Please design the upright edge that closes the gap under a mobile robot's front deck, so that dust and boots stay out.

Take the middle of the deck's rear edge as datum, at the frame's top face, x forward. The deck is a 3 mm steel sheet, 760 mm long and 1046 mm wide, with front corners rounded to 30 mm. Its underside is 77 mm above the frame. Cabinets stand against the rear edge, so that side stays open.

Round posts of 20 mm diameter carry the deck. The outermost stand at x = 732, y = ±250 and at x = 42, y = ±480. Your part therefore carries no deck load, only kicks. It is visible, and should run flush with the deck's outline. Indoor building sites, 60 a year.

Three sides must be closed, flush with a deck whose corners are rounded to 30 mm. One strip can do that with two bends, and leaves no joint at the corners where it would show.

I use 2 mm DC01, laser-cut to about 2.54 m and bent. The inside radius is 28 mm, so the outside comes to 30 and follows the deck's corners. The strip is 77 mm high and fills the gap from frame to deck. Since the posts carry the deck, 2 mm is enough against kicks, and it can be welded to the 3 mm sheet above.

The inner faces pass 16 mm outside the front posts and 31 mm outside the side ones. The rear ends stop at the deck's rear edge, against the cabinets. No holes are needed.

The model, in FreeCAD:

```python
"""Deck skirt. The origin is on the frame's top face, 12 mm in front of the middle of the deck's rear edge; x forward."""

import FreeCAD as App
import Part
from FreeCAD import Vector

CORNER_R = 30
BELLY_Z = 400
PLATE_T = 10
TUBE_H = 60
TUBE_Z = BELLY_Z + PLATE_T
FRAME_Z = TUBE_Z + TUBE_H + PLATE_T
BODY_X, BODY_Y, DECK_Z, DECK_T, SKIRT_T = 748, 523, 560, 3, 2
SPLIT_X = -12  # where the cabinets end and the deck begins
POST_H = DECK_Z - DECK_T - FRAME_Z


def rounded_block(x, y, r):
    """A block from SPLIT_X to x and from -y to y, with its two front upright edges rounded."""
    block = Part.makeBox(x - SPLIT_X, 2 * y, POST_H, Vector(SPLIT_X, -y, 0))
    front = [e for e in block.Edges if e.BoundBox.ZLength > POST_H / 2 and e.CenterOfMass.x > x - 1]
    return block.makeFillet(r, front)


outside = rounded_block(BODY_X, BODY_Y, CORNER_R)
inside = rounded_block(BODY_X - SKIRT_T, BODY_Y - SKIRT_T, CORNER_R - SKIRT_T)
skirt = outside.cut(inside)

result = skirt
Part.show(result)
```
